- Fixed half of the mains connector on an oil cooler, 230 V; 6,000 a year.
- Plug: EN 175301-803 form A, 28 mm square, M3 centre screw. Blades 6 × 0.8 mm, 9 mm from the axis: live and neutral left and right, earth to the front. They stand 11 mm out of the top face, the earth 13 mm, with 8 mm tails below for soldered leads.
- Datum: top of a 1.2 mm steel shroud, on the plug's axis; y to the rear. In front the steel bends down from y = -12.6, with an outer radius of 2.4 mm. At the rear it ends at y = +4.5; behind it, at the same height, lies a hot core that must not be touched.
- Holes in the steel: two of 3.4 mm at x = ±7.5, y = -7 for 2.9 mm tapping screws from below, and a cable grommet, 9 mm across and 1.5 mm high, at x = 0, y = -4.
- A 2 mm foam gasket, 26 mm wide, seals the underside.
- Height at most 15 mm.

Live parts need an insulating, flame-retardant body, so it is moulded in a flame-retardant grade (UL 94 V-0) of glass-filled PA6 round the three blades. Plain glass-filled PA6 would go on burning. Moulding them in fixes their spacing and seals them.

The body is 28 mm square to match the plug and 12.5 mm high, which leaves room for the 8 mm tails. Walls are about 2 mm with 1° of draft.

The plug is deeper than the steel under it. So a rib crosses the inside, ending at y = +4.5, and only the room in front of it is sealed. Behind it the body overhangs the core with 1.4 mm of air below.

A rim stands on the steel at both sides of the gasket, while the walls stop at 1.4 mm. The foam is thus squeezed by 30 % however hard the screws are driven. In front the rim only covers the foam's edge, as it hangs 0.05 to 0.9 mm above the bend in the steel. Two 5.6 mm bosses with 2.4 mm pilot holes take those screws.

A blind hole, 4 mm wide and 5 mm deep, takes a threaded metal insert for the plug's M3 screw, as a thread in plastic would wear with repeated use.

The part in FreeCAD (millimetres):

```python
"""Connector base."""

import math

import FreeCAD as App
import Part
from FreeCAD import Vector

SHROUD_DEPTH = 19.5
BASE_W, BASE_H, BASE_AT, BASE_RIM_W, BASE_RIM_H = 28, 12.5, 15, 29, 2.4
GASKET_W = 26
GASKET_SEAT = 1.4
BASE_WALL, BASE_RIB, BASE_TOP, BASE_BOSS_D, BASE_PILOT = 2, 1.5, 2.2, 5.6, 2.4
INSERT_D, INSERT_DEPTH = 4, 5
BASE_SCREWS = [(-7.5, -7), (7.5, -7)]
CONTACT_PITCH, CONTACT_W, CONTACT_T = 18, 6, 0.8
CONTACT_H, EARTH_CONTACT_H = 11, 13  # the earth makes first and breaks last
TAIL_W, TAIL_L, WAIST_L, CONTACT_HOLE = 4, 8, 1.8, 1.5
ROOF_EDGE = SHROUD_DEPTH - BASE_AT  # gasket and sealed room end with the shroud; behind it the base stands clear of the core
CONTACTS = [90, -90, 180]  # live, neutral, earth
CONTACT_HEIGHTS = [CONTACT_H, CONTACT_H, EARTH_CONTACT_H]
CONTACT_HOLES = [(0, -1.2), (0, 2 - TAIL_L)]  # one keys it in the base and one takes the lead


def contact_outline(height):
    side = [(TAIL_W / 2, -TAIL_L), (TAIL_W / 2, -WAIST_L), (CONTACT_W / 2, -WAIST_L), (CONTACT_W / 2, height - 1.5), (CONTACT_W / 2 - 1, height)]
    return side + [(-x, z) for x, z in side[::-1]]


def make_contact(height=CONTACT_H):
    """A flat blade: its top stands out of the base, its waist is moulded in, and its tail takes a lead."""
    points = [Vector(x, -CONTACT_T / 2, z) for x, z in contact_outline(height)]
    blade = Part.Face(Part.makePolygon(points + points[:1])).extrude(Vector(0, CONTACT_T, 0))
    corners = [e for e in blade.Edges if e.BoundBox.YLength > CONTACT_T / 2]
    blade = blade.makeFillet(CONTACT_T / 2, corners)
    for x, z in CONTACT_HOLES:
        blade = blade.cut(Part.makeCylinder(CONTACT_HOLE / 2, CONTACT_T + 2, Vector(x, -CONTACT_T / 2 - 1, z), Vector(0, 1, 0)))
    return blade


def base_outline(width, front, back, r, z):
    x = width / 2 - r
    centres = [(x, back - r), (-x, back - r), (-x, front + r), (x, front + r)]
    arcs = [
        Part.makeCircle(r, Vector(cx, cy, z), Vector(0, 0, 1), 90 * i, 90 * i + 90)
        for i, (cx, cy) in enumerate(centres)
    ]
    edges = []
    for arc, following in zip(arcs, arcs[1:] + arcs[:1]):
        edges += [arc, Part.makeLine(arc.Vertexes[-1].Point, following.Vertexes[0].Point)]
    return Part.Wire(edges)


def straight_block(width, front, back, r, z, height):
    return Part.Face(base_outline(width, front, back, r, z)).extrude(Vector(0, 0, height))


def drafted_block(width, front, back, r, z, height, taper=1):
    inset = height * math.tan(math.radians(taper))
    bottom = base_outline(width, front, back, r, z)
    top = base_outline(width - 2 * inset, front + inset, back - inset, r - inset, z + height)
    return Part.makeLoft([bottom, top], True, True)


def base_moulding():
    room, inside = BASE_H - BASE_TOP, BASE_W - 2 * BASE_WALL
    gasket = straight_block(GASKET_W + 0.2, -GASKET_W / 2 - 0.1, BASE_W, 1.5, 0, GASKET_SEAT)
    base = straight_block(BASE_RIM_W, -BASE_RIM_W / 2, ROOF_EDGE, 1, 0, GASKET_SEAT).cut(gasket)
    rim = straight_block(BASE_RIM_W, -BASE_RIM_W / 2, BASE_RIM_W / 2, 1, GASKET_SEAT, BASE_RIM_H - GASKET_SEAT)
    body = drafted_block(BASE_W, -BASE_W / 2, BASE_W / 2, 2, GASKET_SEAT, BASE_H - GASKET_SEAT)
    base = base.fuse(rim).fuse(body).removeSplitter()

    # a rib parts the sealed room from an empty one
    for front, back in [(-inside / 2, ROOF_EDGE - BASE_RIB), (ROOF_EDGE, inside / 2)]:
        base = base.cut(drafted_block(inside, front, back, 1, GASKET_SEAT, room - GASKET_SEAT))

    for x, y in BASE_SCREWS:
        base = base.fuse(Part.makeCone(BASE_BOSS_D / 2, BASE_BOSS_D / 2 + 0.15, room, Vector(x, y, 0)))
    base = base.removeSplitter()
    ceiling = [e for e in base.Edges if abs(e.CenterOfMass.z - room) < 0.01]
    base = base.makeFillet(0.5, ceiling)

    insert_boss = INSERT_DEPTH + 1.5
    base = base.fuse(Part.makeCone(INSERT_D - 0.2, INSERT_D, insert_boss, Vector(0, 0, BASE_H - insert_boss))).removeSplitter()
    base = base.cut(Part.makeCylinder(INSERT_D / 2, INSERT_DEPTH, Vector(0, 0, BASE_H - INSERT_DEPTH)))
    for x, y in BASE_SCREWS:
        base = base.cut(Part.makeCone(BASE_PILOT / 2, BASE_PILOT / 2 - 0.1, room, Vector(x, y, 0)))
    return base


def base_contacts():
    return [
        make_contact(height).translated(Vector(0, CONTACT_PITCH / 2, BASE_H)).rotated(Vector(0, 0, 0), Vector(0, 0, 1), turn)
        for turn, height in zip(CONTACTS, CONTACT_HEIGHTS)
    ]


base = base_moulding()
for contact in base_contacts():
    base = base.cut(contact)

result = base.removeSplitter()
Part.show(result)
```
